The 12 kW electric heater of a gas reactor has its live terminals at its front end. They need a wall all round them, between a floor and a removable lid.

Datum is the upper face of the floor, a 316L disc of 154 diameter, and its centre. The terminals are live at 400 V. Their copper links reach out to radius 67, and the studs end at +35. Wires loop up to +64. The lid, also 154, is drawn down by one screw into a central post that ends at +70.

The cable enters radially through a threaded boss of 28 outside diameter, with its axis at +53. The boss is fixed for good, and takes the pull on the cable.

Below the floor, six M8 bolts on a circle of 186 hold the heater. A socket of 19 outside must reach them from the front, past your part. Expect about 120 °C. We make 40 heaters a year.

A short piece of standard 154 × 2 tube makes the whole wall without a bend or a lengthwise seam. It is sawn, drilled once and welded to the floor. 316L matches the floor and is at ease at 120 °C.

- **Diameter.** The inside, 150, leaves 75 - 67 = 8 mm of air to the live links. The outside, 154, leaves 93 - 9.5 - 77 = 6.5 mm beside a socket on the heater's bolts. A much larger tube would block them.
- **Length.** At 70 the rim is level with the post, so the lid rests on both and does not bow when its screw is tightened. The wires, at 64 at most, stay clear of it.
- **Cable hole.** It is 28, to take the boss, in one side only. With its centre at 53 it spans 39 to 67. Its lower edge is 4 mm above the studs' tips, and 3 mm of tube remain over it, so the rim under the lid stays unbroken.

The part in FreeCAD (millimetres):

```python
"""Terminal drum."""

import FreeCAD as App
import Part
from FreeCAD import Vector

X = Vector(1, 0, 0)
DRUM_D = 154
DRUM_BORE = 150
BOSS_D = 28
TERMINAL_H = 70
HEATER_GLAND_Z = 53


def ring(outer, bore, length):
    """A disc, ring or tube standing on z = 0."""
    piece = Part.makeCylinder(outer / 2, length)
    if bore:
        piece = piece.cut(Part.makeCylinder(bore / 2, length))
    return piece


piece = ring(DRUM_D, DRUM_BORE, TERMINAL_H)
piece = piece.cut(Part.makeCylinder(BOSS_D / 2, DRUM_D, Vector(0, 0, HEATER_GLAND_Z), -X))

result = piece
Part.show(result)
```
